Job: the pivot plate of a swinging arm that guides a tether at the back of an underwater crawler.

- Datum: the pivot axis, upright; forward means toward the arm's mouth.
- The arm's two side walls stand 78 mm apart inside, centred on the pivot, and start 100 mm behind it. This part joins them at the bottom.
- Pivot pin: 19.9 mm, with a 35 mm head above. Its shank leaves 8.6 mm between the head and a 50 mm plastic washer, on which the part turns.
- A 15 mm stop peg is fixed 55 mm behind the pivot and points down into an arc slot 15.4 mm wide.
- Load: 1.4 kN of tether pull, 370 mm from the pivot, sideways against the stop.
- Sandy water; edges within reach of hands.
- 40 a year.

The pin leaves 8.6 mm under its head, so an 8 mm plate turns freely with 0.6 mm of play. Laser-cut 304 does for it, 130 mm long and exactly 78 wide, which sets the distance of the side walls when they are welded on.

Pulled sideways, the arm puts 1.4 x 0.37 = 0.52 kN m on the stop, or 9.4 kN at the peg's 55 mm. Over 15 x 8 mm of hole that is 78 MPa, and the peg is welded in besides. The pin carries both forces, 10.8 kN, which makes 10,800/(20 x 8) = 68 MPa.

The pivot hole is reamed to 20 mm for a running fit and the peg's to 15.2, both in one jig, because the peg has only 0.4 mm of play in its arc slot. The front corners, which stand out beyond the pivot, are rounded to 20 mm, and the plate is tumbled.

The part in FreeCAD (millimetres):

```python
"""Arm foot."""

import FreeCAD as App
import Part
from FreeCAD import Vector

ARM_GAP = 78
ARM_TAIL = 100
ARM_FOOT_T = 8
ARM_STOP, ARM_STOP_R = ([(15, 15)], []), 55
PIN_D = 20


def holes(body, points, d):
    for x, y in points:
        body = body.cut(Part.makeCylinder(d / 2, ARM_FOOT_T + 2, Vector(x, y, -1)))
    return body


foot = Part.makeBox(35 - (5 - ARM_TAIL), ARM_GAP, ARM_FOOT_T, Vector(5 - ARM_TAIL, -ARM_GAP / 2, 0))
corners = [
    e for e in foot.Edges
    if e.BoundBox.ZLength > ARM_FOOT_T / 2 and abs(e.CenterOfMass.x - 35) < 0.01
]
foot = foot.makeFillet(20, corners)
foot = holes(foot, [(0, 0)], PIN_D)
foot = holes(foot, [(-ARM_STOP_R, 0)], ARM_STOP[0][0][0] + 0.2)

result = foot
Part.show(result)
```
